Operators read and touch a screen on the front of a driverless truck's mast. This part carries the screen between the mast's two uprights.

Datum: the uprights' front plane, on the centre line, at the top of their foot plate.

- The uprights are vertical 63.5 mm square steel tubes with 190 mm between them.
- The screen leans back by 22°. Its flat back has M5 inserts 50 mm to each side, at 31.7 mm ahead and 60.6 mm up, and at 15.2 mm ahead and 101.4 mm up.
- A 6 mm cable enters the screen on the centre line, 34.7 mm ahead and 53 mm up, through a grommet for a 20 mm hole.
- Allow a hand push of 200 N on the screen.
- The screws must be reachable from behind.
- 600 a year.

The screen's tilt has to come from somewhere, and I put it into the blank's outline, because then both bends stay square. The part is a U of 3 mm S235 sheet, laser-cut and folded twice at 3 mm inside radius. Its web lies flat against the screen's back, and its legs run rearward between the uprights.

Outside it is 190 mm wide, so the legs lie against the tubes' inner faces. They reach 30 mm past the front plane and are welded there. Their rear edges are cut vertical and their lower edges level, 12 mm above the foot plate, which leaves room for that plate's weld.

A push on the screen loads the legs along their own plane, where sheet is stiff. The web is 104 mm high and has four 5.5 mm holes and the cable's hole. The U is open behind, so a key reaches every screw.

The model, in OpenSCAD:

```openscad
/*
Screen bracket, drawn in the screen's own axes: x across, y up its face, z toward the reader.

The origin is the middle of the screen's front, 109 mm ahead of the brief's datum and 40 mm above it.
SCREEN sets these axes on the truck, leaning back by 22 degrees; there the datum is at x = SEAM, z = POST_FOOT, and +x points rearward.
*/

$fn = 96;
eps = 0.01;

T3 = 3.04;
T8 = 7.94;
SIDES = [-1, 1];
CLEAR_M5 = 5.5;  // clearance hole of a metric screw
GROMMET_HOLE = 20;
SEAM = -160;
TOP = 1110;

function polar(radius, angle) = radius * [cos(angle), sin(angle)];

SCREEN_AT = [-269, 1158];
SCREEN_TILT = 22;
SCREEN_BACK = [304, 226, 64];
BRACKET_SCREWS = [for (s = SIDES, v = [48, 92]) [s * 50, v]];
SCREEN_CABLE = [0, 40];
POST_Y = 95;
POST_FOOT = TOP + T8;

rear = -SCREEN_BACK[2];
height = 104;
leg = 95;
bend = 3;  // inside radius

// A point (x, z) on the truck, as (y, z) in the screen's axes.
function on_screen(p) =
    let (d = p - SCREEN_AT)
    [d[0] * sin(SCREEN_TILT) + d[1] * cos(SCREEN_TILT),
     d[1] * sin(SCREEN_TILT) - d[0] * cos(SCREEN_TILT)];

corner = on_screen([SEAM + 30, POST_FOOT + 12]);
upright = polar(200, SCREEN_TILT);
level = polar(200, 90 + SCREEN_TILT);

/* Sketch in (x, z); it extrudes from y toward -y. */
module side_view(y, amount) {
    translate([0, y, 0]) rotate([90, 0, 0]) linear_extrude(amount) children();
}

/* Sketch in (y, z); it extrudes from x toward +x. */
module end_view(x, amount) {
    translate([x, 0, 0]) rotate([90, 0, 90]) linear_extrude(amount) children();
}

// A block with a flat foot and two rounded top corners.
module arch(half_width, foot, top, radius) {
    hull() {
        for (s = SIDES)
            translate([s * (half_width - radius), top - radius]) circle(radius);
        translate([-half_width, foot]) square([2 * half_width, 1]);
    }
}

/* The section of the folded sheet. */
module folded() {
    difference() {
        arch(POST_Y, rear - leg, rear, bend + T3);
        arch(POST_Y - T3, rear - leg - eps, rear - T3, bend);
    }
}

module holes(centres, d) {
    for (c = centres)
        translate([c[0], c[1], rear - T3 - eps])
            cylinder(d = d, h = T3 + 2 * eps);
}

module bracket() {
    difference() {
        intersection() {
            side_view(height, height) folded();
            end_view(-POST_Y - eps, 2 * (POST_Y + eps))
                polygon([corner, corner + upright, [200, 0], [-100, 0], corner + 0.4 * level]);
        }
        holes(BRACKET_SCREWS, CLEAR_M5);
        holes([SCREEN_CABLE], GROMMET_HOLE);
    }
}

bracket();
```
